This is the anticlockwise propeller (seen from above) of a 170 g drone, two per craft and 120,000 a year, which must lift 0.42 N at about 5,000 rpm and run up to 6,250 rpm with neighbours 180 mm away. It sits on a 2.97 mm shaft with a flat 0.3 mm deep over its top 4 mm, and is held by an M1.6 screw with a 3.2 mm head in the shaft's end; a push-in cap with ribs 6.28 mm across covers the screw. Below the shaft's end, a bearing neck stops at 4.2 mm, and when the arms are folded the blades pass over a body that reaches up to 4.6 mm. It will hit furniture.

A blade that hits things should bend and not break, so the propeller is moulded in polypropylene, parted along the blades' edges. If the hub narrowed upward all round, the mould's lower half would catch under the blades' roots, by up to 0.3 mm on the radius below the leading edges. So the hub's side under each blade is filled out, and widens upward by 1° from its 4.8 mm radius at the foot. The filling's own sides lean by at least 9°, so that the mould's halves close on each other there without rubbing.

The more air it moves, the less power hover takes. It is 141 mm across, which still leaves 39 mm to the next disc. The blades are widest, 17.6 mm, about a third of the way out, and flatten from about 25° at the hub to 14° at the tip. They thin from 1.5 to 1.0 mm, with edges of 0.6 mm, and their lowest point is 4.3 mm below the shaft's end, 0.3 mm above the top of the folded body.

The hub has a D-shaped bore, 0.04 mm over the shaft, which takes the torque off the screw. Above it a 1 mm floor bears the screw's head, in a 6.2 mm pocket that the cap's ribs grip. A ring-shaped recess from below keeps the hub's walls thin, so that it doesn't sink.

The part in build123d (millimetres):

```python
"""Propeller B, on the rotor's axis; z counts up from the ground under the craft, and the shaft's end is at 49.3."""

import math
from functools import cache
from build123d import *

WALL = 1.0
DRAFT = 1.0
RIB_DRAFT = 0.5
BUSH_BORE = 3
SHAFT_D = BUSH_BORE - 0.03  # 3 d8 in the bushes' H7
SHAFT_TOP = 49.3
SHAFT_FLAT = 0.3
PROP_SCREW = dict(d=1.6, length=5, head=3.2, high=1.3, pitch=0.35, core=1.25, tapped=5, drilled=6.5)  # ISO 7045 M1.6 x 5
PROP_R, PROP_TIP_R = 70.5, 3
PROP_Z, PROP_TOP, PROP_HUB_R, PROP_TOP_R = 45.7, 52, 4.8, 4.3
PROP_STEP = (49.6, 50.8)  # the hub narrows between these heights
PROP_POCKET = 6.2
BLADE_ROWS = [(2, -3.0, 50.6, 2.8, 47.4, 1.5), (9, -5.3, 50.8, 5.8, 46.5, 1.5), (16, -7.3, 50.9, 8.2, 45.7, 1.4), (23, -8.4, 50.8, 9.2, 45.3, 1.3),
              (30, -8.2, 50.5, 8.8, 45.5, 1.3), (37, -7.6, 50.3, 8.2, 45.8, 1.2), (44, -7.1, 50.1, 7.6, 46.0, 1.2), (51, -6.6, 49.9, 7.0, 46.2, 1.1),
              (58, -6.1, 49.7, 6.4, 46.4, 1.1), (65, -5.6, 49.5, 5.8, 46.6, 1.0), (72, -5.1, 49.3, 5.2, 46.8, 1.0)]  # r, leading y and z, trailing y and z, thickness
BLADE_EDGE, BLADE_CAMBER = 0.6, 0.04


def outline(points):
    """A flat face within the corners, facing up."""
    face = Face(Wire.make_polygon([(*p, 0) for p in points]))
    return face if face.normal_at().Z > 0 else -face


def prism(plan, z0, z1, angle=DRAFT):
    """The plan at z0, drawn up or down to z1 and narrowing by the draft."""
    way = Vector(0, 0, math.copysign(1, z1 - z0))
    solid = Solid.extrude(plan.faces()[0].moved(Pos(0, 0, z0)), (0, 0, z1 - z0))
    sides = [f for f in solid.faces() if abs(f.normal_at().Z) < 0.5]
    return solid.draft(sides, Plane((0, 0, z0), z_dir=way), angle) if angle else solid


def slab(x0, x1, y0, y1, z0, z1, angle=0):
    return prism(outline([(x0, y0), (x1, y0), (x1, y1), (x0, y1)]), z0, z1, angle)


def pin(x, y, d, root, tip, angle=RIB_DRAFT):
    """A round post or core pin, d across at its tip."""
    high = abs(tip - root)
    place = Plane((x, y, root), x_dir=(1, 0, 0), z_dir=(0, 0, tip - root))
    return Solid.make_cone(d / 2 + high * math.tan(math.radians(angle)), d / 2, high, place) if angle else Solid.make_cylinder(d / 2, high, place)


def lead_in(x, y, d, z, way, size=0.3):
    """The chamfer at the mouth of a hole that runs from z along way."""
    return Solid.make_cone(d / 2 + size + 0.1, d / 2 - 0.1, size + 0.2, Plane((x, y, z - 0.1 * way), x_dir=(1, 0, 0), z_dir=(0, 0, way)))


def turned(profile, arc=360):
    """A profile (r, z) revolved about z."""
    return Solid.revolve(Face(Wire.make_polygon([(r, 0, z) for r, z in profile])), arc, Axis.Z)


def blade_arc(row, lift):
    """Three points across the blade: lift 1 is its upper face, -1 its lower, 0 its camber line."""
    r, y0, z0, y1, z1, thick = row
    return [(r, y0, z0 + lift * BLADE_EDGE / 2), (r, (y0 + y1) / 2, (z0 + z1) / 2 + BLADE_CAMBER * (y1 - y0) + lift * thick / 2), (r, y1, z1 + lift * BLADE_EDGE / 2)]


@cache
def propeller():
    sections = []
    for row in BLADE_ROWS:
        upper, lower = blade_arc(row, 1), blade_arc(row, -1)[::-1]
        sections.append(Wire([Edge.make_three_point_arc(*upper), Edge.make_line(upper[-1], lower[0]), Edge.make_three_point_arc(*lower), Edge.make_line(lower[-1], upper[0])]))
    with BuildSketch() as tip:
        (_, y0, _, y1, _, _), back = BLADE_ROWS[-1], PROP_R - 2.5 * PROP_TIP_R
        Polygon((0, -14), (back - 8, -14), (back, y0 - 1.6), (PROP_R, y0 + 0.2), (PROP_R, y1 - 0.2), (back, y1 + 1.6), (back - 8, 14), (0, 14), align=None)
        fillet(tip.vertices().group_by(Axis.X)[-1], PROP_TIP_R)
    blade = Solid.make_loft(sections) & prism(tip.sketch, 40, 55, 0)
    # fills out the hub under a blade, for the mould's lower half; its sides start within the blade's edges and lean outward to the foot, where steel shuts on steel
    under = [Wire.make_polygon([(r, y0 + 0.03, z0), (r, y1 - 0.03, z1), (r, y1 + 1, PROP_Z - 1), (r, y0 - 1, PROP_Z - 1)]) for r, y0, z0, y1, z1, _ in BLADE_ROWS[:2]]
    filling = Solid.make_loft(under, ruled=True) & pin(0, 0, 2 * PROP_HUB_R, PROP_TOP, PROP_Z, DRAFT)
    with BuildPart() as prop:
        add(turned([(0, PROP_Z), (PROP_HUB_R, PROP_Z), (PROP_HUB_R - 0.07, PROP_STEP[0]), (PROP_TOP_R + 0.03, PROP_STEP[1]), (PROP_TOP_R, PROP_TOP), (0, PROP_TOP)]))
        add([blade, blade.rotate(Axis.Z, 180)])
        add([filling, filling.rotate(Axis.Z, 180)])
        # pocket for the screw, D-hole for the shaft, and the hub cored from below
        add([pin(0, 0, PROP_POCKET, PROP_TOP + 1, SHAFT_TOP + WALL, 0), lead_in(0, 0, PROP_POCKET, PROP_TOP, -1), pin(0, 0, PROP_SCREW["d"] + 0.2, PROP_Z, PROP_TOP, 0)], mode=Mode.SUBTRACT)
        add(pin(0, 0, SHAFT_D + 0.04, PROP_Z - 1, SHAFT_TOP, 0) - slab(SHAFT_D / 2 - SHAFT_FLAT + 0.02, 3, -3, 3, PROP_Z - 2, PROP_TOP), mode=Mode.SUBTRACT)
        add(lead_in(0, 0, SHAFT_D, PROP_Z, 1), mode=Mode.SUBTRACT)
        add(turned([(2.55, PROP_Z - 0.1), (3.75, PROP_Z - 0.1), (3.7, SHAFT_TOP - 0.3), (2.6, SHAFT_TOP - 0.3)]), mode=Mode.SUBTRACT)
    return prop.part


with BuildPart() as part:
    add(propeller())
    mirror(about=Plane.XZ, mode=Mode.REPLACE)

result = part.part
```
